The aft end of an underwater propeller motor needs a closure that carries the shaft's floating bearing and seals, in fresh and salt water; 600 are made a year. From the housing's aft face, measured forward, its 54 mm body has a bore of 47.4 mm to 9.2 mm deep, which ramps down to 46 mm at 11.2, and radial screw holes at 6 mm (M4 at the top for the motor's mount and at the bottom for a guard, M3 at the sides); a 608 bearing (22 x 7 mm) lies from 11 to 18 mm with a 0.7 mm spring washer behind it, and two 8 x 16 x 7 lip seals run on the 8 mm shaft with 4 mm of grease between them. Behind the face, a duct carrier with a 28 mm bore bears at 4 mm on four M3 screws on a 37 mm circle and brings up to 150 N and 1.6 N m, while the propeller turns from 20 mm back.

Bearing, seals and housing must share one axis, so I turn the cap from 6061 bar in two set-ups, drill it, and hard-anodise it for the water. The model has the finished sizes. A coat 0.05 mm thick adds about 0.05 mm to a diameter and takes as much from a bore, which would jam the spigot and the bearing; so before it the spigot is turned to 45.91 mm where it centres, and the seats are bored to 22.05 mm for the bearing and 16.05 mm for the seals. The threads are plugged in the bath, as the coat would take about 0.1 mm from their pitch diameter and jam the screws; these go in with thread lock, which keeps water from the bare metal.

The spigot goes 18 mm into the housing. Its O-ring groove starts at 12 mm, past the ramp, so the ring slides by the screw holes unsqueezed. The floor is 43 mm across in a 46 mm bore, which squeezes a 2 mm cord by 25 %. Behind the ring the spigot has only 0.04 mm of play and centres the cap; the wet step nearer the face has 0.25 mm, room for anodising and jointing compound.

The bearing seat is 7.7 mm deep, for bearing and spring. The seals and their grease fill an 18 mm deep bore, which ends 2 mm short of the propeller.

A 27.75 mm boss centres the duct carrier. Shared by four M3 threads, the load is 38 N of pull and 22 N of shear each. All threads are blind, so no screw opens a way for water.

The model, in FreeCAD:

```python
"""Aft cap."""

import math
import FreeCAD as App
import Part
from FreeCAD import Vector

BEARING_D = 22
BEARING_W = 7
SEAL_D, SEAL_W, GREASE_ROOM = 16, 7, 4  # DIN 3760 8 x 16 x 7; the room between the two is packed with grease
HOUSING_D = 54
STATOR_D = 46
SPIGOT = 18
CAP_FLANGE = 4
CAP_BOSS_D = 28
CAP_BOSS = 14
CAP_SCREW = 6
GROOVE_W = 2.7
GROOVE_DEPTH = 1.5
GROOVE_AT = 12
MOUTH_RELIEF = 1.4
MOUTH_DEPTH = 9.2
SPIDER_PCD = 37


def turned(points):
    """Revolves a profile of (radius, z) about Z."""
    corners = [Vector(r, 0, z) for r, z in points]
    profile = Part.Face(Part.makePolygon(corners + corners[:1]))
    return profile.revolve(Vector(0, 0, 0), Vector(0, 0, 1), 360)


def radial(angle, radius, z):
    """The point at which a screw enters toward the shaft, and the way outward; 90 is the top."""
    way = Vector(math.cos(math.radians(angle)), math.sin(math.radians(angle)), 0)
    return way * radius + Vector(0, 0, z), way


def tapped(d, depth, origin, way):
    """The tool for a blind thread entering at origin against way, with the drill's hole and point beyond it."""
    core, beyond = TAP_DRILL[d] / 2, depth + DRILL_PAST
    inward = way * -1
    thread = Part.makeCylinder(d / 2, depth + 1, origin + way, inward)  # starts 1 mm outside the face
    drill = Part.makeCylinder(core, beyond, origin, inward)
    point = Part.makeCone(core, 0, core / math.tan(math.radians(59)), origin + inward * beyond, inward)
    return thread.multiFuse([drill, point])


TAP_DRILL, DRILL_PAST = {3: 2.5, 4: 3.3}, 2.5
SPIDER_SCREWS = (45, 135, 225, 315)
CAP_THREADS = [(90, 4), (270, 4), (0, 3), (180, 3)]  # angle and size: mount, guard, and one each side
CAP_THREAD_DEPTH = 9.5
AXIAL_THREAD_DEPTH = 9
SPIGOT_PLAY, MOUTH_PLAY = 0.04, 0.25  # a cap centres behind its O-ring; the wet step before it and the spider's boss have room for the anodising and a jointing compound
BEARING_FLOOR = 0.7  # room for the wave spring behind the aft bearing


def step_radius(bore):
    return (bore + MOUTH_RELIEF - MOUTH_PLAY) / 2


def spigot_profile(bore, seat):
    """From the face that meets the housing (z = 0) over the O-ring's groove to the mouth of the bearing seat, which has the radius seat."""
    r, floor, step = (bore - SPIGOT_PLAY) / 2, bore / 2 - GROOVE_DEPTH, step_radius(bore)
    return [(HOUSING_D / 2, 0), (step, 0), (step, MOUTH_DEPTH - 0.6), (r, MOUTH_DEPTH + 0.4), (r, GROOVE_AT), (floor, GROOVE_AT), (floor, GROOVE_AT + GROOVE_W), (r, GROOVE_AT + GROOVE_W),
            (r, SPIGOT - 0.6), (r - 0.6, SPIGOT), (seat + 0.4, SPIGOT), (seat, SPIGOT - 0.4)]


def cap_threads(bore):
    return [tapped(d, CAP_THREAD_DEPTH, *radial(angle, step_radius(bore), CAP_SCREW)) for angle, d in CAP_THREADS]


CAP_END, THROAT_D = -CAP_FLANGE - CAP_BOSS, 12
AFT_SEAT = [(r, SPIGOT - BEARING_W - BEARING_FLOOR) for r in (BEARING_D / 2, THROAT_D / 2)]
SEAL_SEAT = [(SEAL_D / 2 + 0.4, CAP_END), (SEAL_D / 2, CAP_END + 1), *((d / 2, CAP_END + 2 * SEAL_W + GREASE_ROOM) for d in (SEAL_D, THROAT_D))]
BOSS_R = (CAP_BOSS_D - MOUTH_PLAY) / 2
CAP_BACK = [(BOSS_R - 1, CAP_END), (BOSS_R, CAP_END + 1), (BOSS_R, -CAP_FLANGE), (HOUSING_D / 2 - 2, -CAP_FLANGE), (HOUSING_D / 2, 2 - CAP_FLANGE)]

cap = turned([*spigot_profile(STATOR_D, AFT_SEAT[0][0]), *AFT_SEAT, *SEAL_SEAT[::-1], *CAP_BACK])
spider_threads = [tapped(3, AXIAL_THREAD_DEPTH, radial(a, SPIDER_PCD / 2, -CAP_FLANGE)[0], Vector(0, 0, -1)) for a in SPIDER_SCREWS]
for thread in cap_threads(STATOR_D) + spider_threads:
    cap = cap.cut(thread)

result = cap.removeSplitter()
Part.show(result)
```
